Sway in an isolation table is damped by pumping room air through an orifice, and this piston moves the air: ±6 mm along its axis in a 52 mm bore, and up to 6 mm sideways as its arm rocks. Heights count from the face on which a 0.5 mm silicone diaphragm lies: the diaphragm has a 25 mm hole edged by a bead 2.5 mm high, and in mid-travel it follows the piston's side down to -6 mm before it folds back to the bore; a 30 mm washer, 1.5 mm thick, clamps the bead, the 7 mm arm ends at -4 mm with an M3 thread, and the chamber's roof is at +11.5 mm, or +17.5 mm over the middle 22 mm. The table sways at up to 0.7 Hz. On the push stroke the air leaves only by the orifice, 0.7 mm wide; on the return a check valve keeps suction under 0.5 kPa, where the diaphragm's fold bears 1.3. 600 are needed a year.

Force is no issue. A swing of 6 mm at 0.7 Hz peaks at 26 mm/s, which on a mean diameter of 42 mm drives 37 cm³/s through the orifice. That takes about 13 kPa, or 18 N on the piston: little for a 4 mm crown and an M3 screw. The diaphragm's rolling sets the shape.

When the piston moves 6 mm, the fold travels half as far, so the silicone needs a wall to lie on down to -9 mm. The side is 10 mm long and stays straight to -9.5 mm.

At 32 mm across, the piston leaves 10 mm to the bore. Displaced 6 mm sideways it still has 4 mm, enough for both walls of the fold. The top edge is rounded to 1.5 mm, so that it does not crease the silicone.

A hub of 24 mm, 2 mm high, centres the diaphragm's hole and stops the washer. The bead is squeezed from 2.5 to 2.0 mm however hard the screw is turned.

The back is hollowed 28 mm wide and 6 mm deep, which puts the arm's seat at -4 mm and takes out weight. One 3.4 mm hole passes the screw. Every surface is round, so it is turned from 6061 bar.

CAD program (FreeCAD, mm):

```python
"""Dashpot piston. One screw clamps it and its washer to the arm's end, while the diaphragm's rim is still free."""

import math

import FreeCAD as App
import Part
from FreeCAD import Vector

CLEAR = {3: 3.4, 4: 4.5, 5: 5.5, 6: 6.6, 8: 9, 10: 11}  # clearance holes by thread
EDGE = 0.5  # chamfer on turned edges
GLAND_H = 2
DASH_PISTON_D = 32
DASH_PISTON_H = 10
DASH_HOLLOW_D = 28
DASH_HOLLOW_H = 6
DASH_HUB_D = 24
DASH_R = 1.5
ARM_THREAD = 3


r, bore, hub, hollow, back = DASH_PISTON_D / 2, CLEAR[ARM_THREAD] / 2, DASH_HUB_D / 2, DASH_HOLLOW_D / 2, -DASH_PISTON_H

# half section in the XZ plane, from the top of the rounded rim round to its foot
outline = Part.makePolygon([
    Vector(r - DASH_R, 0, 0),
    Vector(hub, 0, 0),
    Vector(hub, 0, GLAND_H),
    Vector(bore, 0, GLAND_H),
    Vector(bore, 0, back + DASH_HOLLOW_H),
    Vector(hollow, 0, back + DASH_HOLLOW_H),
    Vector(hollow, 0, back),
    Vector(r - EDGE, 0, back),
    Vector(r, 0, back + EDGE),
    Vector(r, 0, -DASH_R),
])
mid = DASH_R * (1 - math.sqrt(0.5))
rim = Part.Arc(Vector(r, 0, -DASH_R), Vector(r - mid, 0, -mid), Vector(r - DASH_R, 0, 0)).toShape()
section = Part.Face(Part.Wire(outline.Edges + [rim]))

result = section.revolve(Vector(0, 0, 0), Vector(0, 0, 1), 360)
Part.show(result)
```
